Back wall of a 35 kV breaker's frame, 500 a year. It hangs up to 240 kg indoors and is lifted by slings. y runs rearward, z up, from the first pole's axis.

- Poles: 90 across, at y 0, 440 and 880, 630 A AC each; screws, out to 139 across, are driven through.
- Pole beam: z -108 to 102.
- Links 45 across below each pole: z -255 to -160.
- Incoming posts: M10 at z -497 and -465 per pole, on 220 x 90 pads; a fault pushes sideways with 1.0 kN, 305 out.
- M20 dampers (y/z): -190/163, -208/-448, 550/-376.
- M12 earth bolts: 956/-500, 1,010/-500.
- End plates: y -245 and 1,040. Front edge clear for M8 nuts at z 128, -140, -244, -505; swivel at -283.
- Cabinet: vertical M12 at z -535 and 220, y -120 to 1,000 every 280, 24 from the back.

Nearly everything asked of this wall is a hole in a flat face, so it is one laser-cut sheet of S235, 3 mm thick, folded and powder-coated after welding. The top and bottom edges turn out 40 mm. That stiffens the sheet and gives the cabinet's vertical M12 bolts their seats.

- **Pole openings, 170 across.** That leaves 15.5 round the screws.
- **Slits, 3 wide, from pole to pole.** Without them a closed steel ring would surround each phase and heat up.
- **Windows, 230 x 110, between the poles.** They save about 0.5 kg each.
- **Link slots, 163 x 76.** A 45 mm link keeps 15.5 on each side.
- **Front notches, 23 deep and 26 high.** They let a spanner reach the nuts.

A fault bends a post's foot with 1.0 kN x 0.305 m = 305 N m. The welded pads spread that, so the whole wall needn't be thicker. The upper two 100 x 45 slots take the slings. Their edges are only 3 mm thick and can cut a bare textile sling, so each sling needs a cut-resistant sleeve there before the frame is lifted.

The model, in build123d:

```python
"""Frame channel. x runs rearward from the first pole's axis, y up from the wall's mid-height, 157.5 below that axis, and z out from the back face.
Heights among the constants count from 825 below the axis."""

from math import cos, radians, sin
from build123d import *

def polar(origin, radius, angle):
    return Vector(origin) + Vector(radius * cos(radians(angle)), radius * sin(radians(angle)))


ZERO = Vector(0, 0)
T3 = 3.04
CLEAR = {3: 3.4, 4: 4.5, 5: 5.5, 6: 6.6, 8: 9, 10: 11, 12: 13.5}
PITCH = 440
PHASES = [k * PITCH for k in range(3)]
FRAME_FRONT, FRAME_REAR, FRAME_BOTTOM, FRAME_TOP = -245, 1040, 290, 1045
FRAME_MID = (FRAME_BOTTOM + FRAME_TOP) / 2
WEB_FLANGE = 40
WEB_HOLE = 170
EDDY_SLIT = 3
BEAM_BEND = 3
NUT_NOTCH = (23, 26)
MOUNT_YS, MOUNT_OUT = [PITCH + 280 * k for k in range(-2, 3)], 24
BEAM_WINDOW, BEAM_WINDOW_YS = (230, 110), [y + PITCH / 2 for y in PHASES[:2]]  # lighten web and pole beam where they are slit
LINK_SLOT, LINK_SLOT_Z = (163, 76), 628
SLING_SLOT, SLING_SLOTS = (100, 45), [(235, 981), (675, 981), (235, 598)]
POLE_Z = 825
BRAID_Y = 956
EARTH_TERMINAL_Y = 1010
EARTH_BAR_Z = 325
EARTH_BAR_BOLTS = [(y, EARTH_BAR_Z) for y in (BRAID_Y, EARTH_TERMINAL_Y)]
MAIN, ISO, EARTH = Vector(0, 955), Vector(0, 529), Vector(0, 410)
MAIN_SWING = 70
EARTH_SWING = 95
CRANK_R = 40
DAMPER_Y = -190
DAMPER_ANGLE = 55
DAMPER_D = 20
DAMPER_OPEN = polar(MAIN, CRANK_R, DAMPER_ANGLE + MAIN_SWING)
EARTH_DAMPER_Y, EARTH_DAMPER_ANGLE = -208, -DAMPER_ANGLE - MAIN_SWING  # takes the 35 J of the earthing switch's opening
EARTH_DAMPER = polar(EARTH, CRANK_R, EARTH_DAMPER_ANGLE)
HOME_Y = 550
HOME_ANGLE = 10
HOME_ROLLER, HOME_STOP = (polar(EARTH, CRANK_R, HOME_ANGLE + turn) for turn in (0, EARTH_SWING))
DAMPERS = [(DAMPER_Y, DAMPER_OPEN.Y), (EARTH_DAMPER_Y, EARTH_DAMPER.Y), (HOME_Y, HOME_STOP.Y)]
INLET_Z = 344
POST_BOLTS = (-16, 16)
PANEL_X = -5
LOWER_SCREWS = [Vector(PANEL_X + x, 320) for x in (-63, 63)]
BACK_PILLARS = [Vector(56, 868), Vector(-67, 953), Vector(-67, 685), Vector(56, 685)]
LOWER_PILLARS = [*LOWER_SCREWS, Vector(-60, 581), Vector(61, 579)]
SWIVELS = [polar(ISO, 121.5, 69), polar(EARTH, 150, 118)]


def outline(corners, datum=ZERO):
    """A polygon through (u, v) or (u, v, corner radius), measured from the datum."""
    points = [Vector(c[0], c[1]) - datum for c in corners]
    with BuildSketch() as sketch:
        Polygon(*points, align=None)
        for radius in {c[2] for c in corners if len(c) > 2}:
            rounded = [p for p, c in zip(points, corners) if c[2:] == (radius,)]
            fillet([v for v in sketch.vertices() if any((Vector(v) - p).length < 1e-4 for p in rounded)], radius)
    return sketch.sketch


def uv(point, *radius):
    return (point.X, point.Y, *radius)


def folded(path, thick, radius):
    """Section of a sheet with square bends: the path is one face, and the metal lies to its left."""
    points = [Vector(p) for p in path]
    ways = [(b - a).normalized() for a, b in zip(points, points[1:])]
    lefts = [Vector(-w.Y, w.X) * thick for w in ways]
    near, far = [uv(points[0])], [uv(points[0] + lefts[0])]
    for k, point in enumerate(points[1:-1]):
        turns_left = ways[k].cross(ways[k + 1]).Z > 0
        near.append(uv(point, radius + thick if turns_left else radius))
        far.append(uv(point + lefts[k] + lefts[k + 1], radius if turns_left else radius + thick))
    return outline([*near, uv(points[-1]), uv(points[-1] + lefts[-1]), *far[::-1]])


def channel(wide, deep, thick, radius):
    """A folded U, its back on v = 0; a negative depth turns the flanges down."""
    half = wide / 2 if deep > 0 else -wide / 2
    return folded([(-half, deep), (-half, 0), (half, 0), (half, deep)], thick, radius)


def holes(diameter, places, datum=ZERO):
    """Through holes along z."""
    with Locations(*[Vector(p) - datum for p in places]):
        Hole(diameter / 2)


def facing(origin, normal):
    return Location(Plane(origin=origin, z_dir=normal))


def nut_notches():
    """Room for the nuts of the pillars next to the web and for their spanner, and no weld at the swivel's bearing"""
    deep, high = NUT_NOTCH
    with BuildSketch(mode=Mode.PRIVATE) as notches:
        with Locations(*[(FRAME_FRONT, pillar.Y - FRAME_MID) for pillar in BACK_PILLARS + LOWER_PILLARS + SWIVELS if pillar.X < 0]):
            RectangleRounded(2 * deep, high, 5)
    return notches.sketch


datum = Vector(0, FRAME_MID)
with BuildPart() as web:
    extrude(Plane.YZ.offset(FRAME_FRONT) * channel(FRAME_TOP - FRAME_BOTTOM, WEB_FLANGE, T3, BEAM_BEND), FRAME_REAR - FRAME_FRONT)
    with BuildSketch():
        with Locations(*[(y, LINK_SLOT_Z - FRAME_MID) for y in PHASES]):
            SlotOverall(*LINK_SLOT, rotation=90)
        with Locations(*[Vector(p) - datum for p in SLING_SLOTS]):
            SlotOverall(*SLING_SLOT, rotation=90)
        with Locations((PITCH, POLE_Z - FRAME_MID)):
            Rectangle(2 * PITCH, EDDY_SLIT)  # no steel ring round a single phase
        with Locations(*[(y, POLE_Z - FRAME_MID) for y in BEAM_WINDOW_YS]):
            SlotOverall(*BEAM_WINDOW)
        add(nut_notches())
    extrude(amount=T3, mode=Mode.SUBTRACT)
    holes(WEB_HOLE, [(y, POLE_Z) for y in PHASES], datum)
    holes(CLEAR[10], [(y, INLET_Z + z) for y in PHASES for z in POST_BOLTS], datum)
    holes(DAMPER_D + 0.5, DAMPERS, datum)
    holes(CLEAR[12], EARTH_BAR_BOLTS, datum)
    with Locations(*[facing((y, 0, MOUNT_OUT), (0, 1, 0)) for y in MOUNT_YS]):
        Hole(CLEAR[12] / 2)

result = web.part
```
